- Last gear of a robot vacuum's wheel drive. It turns the axle and must have no lash on it.
- Height 0 is the gear's inboard face.
- Axle: hexagon 7 across flats from 0 to 5.6, then a ground journal of 3.96.
- Driving pinion: glass-filled nylon, 10 teeth, module 0.8, 25 degrees, shift +0.15, centre distance 16.8, height 0 to 7.3. Reduction 32 to 10.
- The wheel beside that pinion has a tip radius of 11.8 on the same centre and occupies height 7.3 to 12.1.
- Steel shims guide the gear endwise: one 12 across at -0.2, one 8 across at 9.9.
- Torque: 1.16 N m at stall.
- 200,000 a year, in a greased case.

At height 7.3 the neighbouring wheel comes within 16.8 - 11.8 = 5.0 of the axle's centre. The teeth therefore stop at 6.8, and only a nose 7.6 across goes on to 9.7, where it meets the outer shim with 0.2 of play.

I mould the gear in acetal, unlike the nylon pinion. At stall the teeth carry 1,160 / 12.8 = 91 N, or about 101 N with the losses in mesh and bushes. That is about 44 MPa at the root, against a yield of about 65 MPa.

The hexagonal bore is 6.96, a light press, so there is no lash. Its flats bear 2 × 1,160 / (5.3 × 4.04²) = 27 MPa at stall. Beyond it a round 3.90 seat grips the ground journal and centres the gear better than the headed hexagon could. The end of the hexagon stops the gear at the right depth.

Recesses on both faces leave a central web of 2.4. The mould parts at 6.8, the outer face of the teeth, so that one half forms all the teeth and no seam crosses their flanks.

CAD program (build123d, mm):

```python
"""Output gear. Pressed on the axle's hexagon as far as its shoulder, and centred by the ground journal."""

from math import acos, cos, degrees, pi, radians, sin, tan
from build123d import *

def polar(centre, radius, angle):
    return centre[0] + radius * cos(radians(angle)), centre[1] + radius * sin(radians(angle))


DRAFT = 0.6
LEAD_IN = 0.3
STAGES = (0.5, 12, 29), (0.5, 14, 36), (0.7, 10, 32), (0.8, 10, 32)
PRESSURE_ANGLE = 25
SHIFT = 0.15
BACKLASH = 0.2
ROOT_FILLET = 0.35
OUTPUT_WIDTH = 6.8
OUTPUT_LENGTH = 9.7
OUTPUT_HUB = 11.6
OUTPUT_NOSE = 7.6
OUTPUT_WEB = 2.4
PRESS = 0.06
LIGHT_PRESS = 0.04
AXLE_DS, RUNNING_FIT = (6, 4), 0.04
JOURNAL_DS = [diameter - RUNNING_FIT for diameter in AXLE_DS]
HEX = 7
HEX_LENGTH = 5.6
PLAN = Plane.XY
FACE = Plane.XZ
LOW = Align.CENTER, Align.CENTER, Align.MIN


def polygon(*corners, bows=None, rounds=None):
    """A closed outline. bows: {n: a point on the arc that follows corner n}; rounds: {n: the radius of corner n}."""
    with BuildSketch() as outline:
        with BuildLine():
            for n, (start, end) in enumerate(zip(corners, corners[1:] + corners[:1])):
                if bows and n in bows:
                    ThreePointArc(start, bows[n], end)
                else:
                    Line(start, end)
        make_face()
        for n, radius in (rounds or {}).items():
            fillet(outline.vertices().sort_by_distance((*corners[n], 0))[0], radius)
    return outline.sketch


def disc(centre, radius):
    with BuildSketch() as outline:
        with Locations(centre):
            Circle(radius)
    return outline.sketch


def drafted(sketch, plane, start, end, angle=DRAFT, neutral=0):
    """A sketch extruded from start to end. It has its drawn size at neutral, and narrows by angle along the plane's normal."""
    with BuildPart() as block:
        extrude(plane.offset(start) * sketch, end - start)
        if angle:
            draft([face for face in block.faces() if abs(face.normal_at().dot(plane.z_dir)) < 0.5], plane.offset(neutral), angle)
    return block.part


def teeth(module, count, shift, topping=0):
    """An involute spur outline with filleted roots and a tooth on +x."""
    angle, pitch = radians(PRESSURE_ANGLE), module * count / 2
    base, root, tip = pitch * cos(angle), pitch - module * (1.25 - shift), pitch + module * (1 + shift - topping)
    involute = lambda a: tan(a) - a
    half_gap = lambda r: 180 / count - degrees((pi / 2 + 2 * shift * tan(angle) - BACKLASH / 2) / count + involute(angle) - involute(acos(min(base / r, 1))))
    radii = [root + (tip + 0.1 * module - root) * k / 8 for k in range(9)]
    at = lambda r, side: polar((0, 0), r, side * half_gap(r))
    with BuildSketch() as gap:
        with BuildLine():
            for side in (-1, 1):
                Spline([at(r, side) for r in radii])
            ThreePointArc(at(root, -1), (root, 0), at(root, 1))
            ThreePointArc(at(radii[-1], -1), (radii[-1], 0), at(radii[-1], 1))
        make_face()
        fillet(gap.vertices().sort_by(Axis.X)[:2], ROOT_FILLET * module)
    with BuildSketch() as outline:
        Circle(tip)
        with PolarLocations(0, count, 180 / count):
            add(gap.sketch, mode=Mode.SUBTRACT)
    return outline.sketch


def wheel_teeth(stage):
    return teeth(STAGES[stage][0], STAGES[stage][2], -SHIFT)


def root_radius(stage):
    return STAGES[stage][0] * (STAGES[stage][2] / 2 - 1.25 - SHIFT)


def recess(inner, outer, face, depth, sink=0):
    """A ring sunk into a gear's web, with the hub inside it sunk less; a negative depth goes down."""
    lean, hub = abs(depth) * 0.1, face + sink * depth / abs(depth)
    middle = [(inner, hub), (0, hub), (0, face)] if sink else [(inner, face)]
    with BuildPart() as ring:
        revolve(FACE * polygon((outer, face), (outer - lean, face + depth), (inner + lean, face + depth), *middle, rounds={1: 0.3, 2: 0.3}), Axis.Z)
    return ring.part


def hexagon(across_flats):
    with BuildSketch() as outline:
        RegularPolygon(across_flats / 2, 6, major_radius=False)
    return outline.sketch


depth = (OUTPUT_WIDTH - OUTPUT_WEB) / 2
with BuildPart() as gear:
    extrude(wheel_teeth(3), OUTPUT_WIDTH)
    add(drafted(disc((0, 0), OUTPUT_NOSE / 2), PLAN, OUTPUT_WIDTH, OUTPUT_LENGTH, neutral=OUTPUT_LENGTH))
    for face, way in ((0, 1), (OUTPUT_WIDTH, -1)):
        add(recess(OUTPUT_HUB / 2, root_radius(3) - 2, face, way * depth), mode=Mode.SUBTRACT)
    extrude(hexagon(HEX - LIGHT_PRESS), HEX_LENGTH, mode=Mode.SUBTRACT)
    chamfer(gear.edges().filter_by(GeomType.LINE).group_by(Axis.Z)[0].sort_by_distance((0, 0, 0))[:6], LEAD_IN)
    Cylinder((JOURNAL_DS[1] - PRESS) / 2, OUTPUT_LENGTH, align=LOW, mode=Mode.SUBTRACT)

result = gear.part
```
